Background: in a vehicle's traction gearbox an idler gear sits between the motor's pinion and a larger wheel. This shaft carries it and turns with it.

Requirements, from the gear's lower hub face:
- Gear: 16 mm bore, hub 12 mm long and 26 mm across, keyway for a 5 × 5 × 12 key.
- Ball bearings: 15 mm bore, 11 mm wide, one against each end of the hub.
- Their outer rings slide in their seats, so both inner rings must stay firmly on the shaft.
- Load: both meshes push the same way, together 3.5 kN across the hub at starts and 1.2 kN in steady running, reversing with travel. Almost no torque passes into the shaft.
- About 590 rpm, in oil; 300 a year.

This shaft works in bending, not torsion. With 3.5 kN at mid-span and 23 mm between bearing centres, the moment is 3,500 × 23 / 4 = 20 N m. At the keyway about 320 mm³ of section modulus remains, so the stress is about 63 MPa. Heat-treated 42CrMo4 bar carries that without hardening.

The shape is three seats in a row, 34 mm long in all: 15.01 mm for each bearing and 16.035 mm for the gear between them. The grip of 0.035 mm holds the gear against reversing loads, and the key only backs it up. The half-millimetre steps let the gear pass over a bearing seat. The hub's broad end faces, not these steps, must locate the bearings. With a gear's seat just as long as the hub, a step that stands out by a few hundredths can meet a bearing's rounded corner first. Each step therefore lies 0.3 mm inside the hub, which leaves this seat 11.4 mm long; the keyway keeps its 12 mm.

All three seats are ground in one holding, so gear and bearings share one axis. They take up the whole length, so the shaft is held between centres. Each end has a 60° centre hole for this, 4 mm across at the mouth.

CAD program (CadQuery, mm):

```python
"""Idler shaft."""

import cadquery as cq

LEAD = 0.5  # lead-in chamfer
BEARING_GRIP = (0.01, 0.02)
HUB_GRIP = 0.035  # the shaft over the gear's bore: the fit holds the gear as its load reverses, and a key backs it up
HUB_L = 12
HUB_BORE = 16
SPUR_KEY = (5, 12, 3, 2.3)  # DIN 6885 A: width, length, depth in the shaft and in the hub
BALL_BEARING = (15, 35, 11)
STEP_IN = 0.3  # each step lies this far inside the hub, so that the hub's face locates the bearing
CENTRE = (4, 2, 4.5)  # 60 degree centre holes, for grinding: mouth, drill and depth


def shaft_keyway(d, key, z):
    """The cutter of a closed keyway towards +x, about height z."""
    return cq.Workplane("YZ", origin=(d / 2 - key[2], 0, z)).slot2D(key[1], key[0], 90).extrude(key[0])


def seat(bore):
    """The radius of a shaft in a bearing's bore."""
    return (bore + BEARING_GRIP[bore > 18]) / 2


KEYED_R = (HUB_BORE + HUB_GRIP) / 2
SEAT_R = seat(BALL_BEARING[0])
IDLER_PROFILE = [
    (0, -BALL_BEARING[2]),
    (SEAT_R, -BALL_BEARING[2]),
    (SEAT_R, STEP_IN),
    (KEYED_R, STEP_IN),
    (KEYED_R, HUB_L - STEP_IN),
    (SEAT_R, HUB_L - STEP_IN),
    (SEAT_R, HUB_L + BALL_BEARING[2]),
    (0, HUB_L + BALL_BEARING[2]),
]

shaft = (
    cq.Workplane("XZ")
    .polyline(IDLER_PROFILE)
    .close()
    .revolve(360, (0, 0), (0, 1))
    .faces("<Z or >Z")
    .edges("%CIRCLE")
    .chamfer(LEAD)
    .cut(shaft_keyway(HUB_BORE, SPUR_KEY, HUB_L / 2))
)

# centre holes
for end in ("<Z", ">Z"):
    shaft = (
        shaft.faces(end)
        .workplane(origin=(0, 0, 0))
        .cskHole(CENTRE[1], CENTRE[0], 60, depth=CENTRE[2])
    )

result = shaft
```
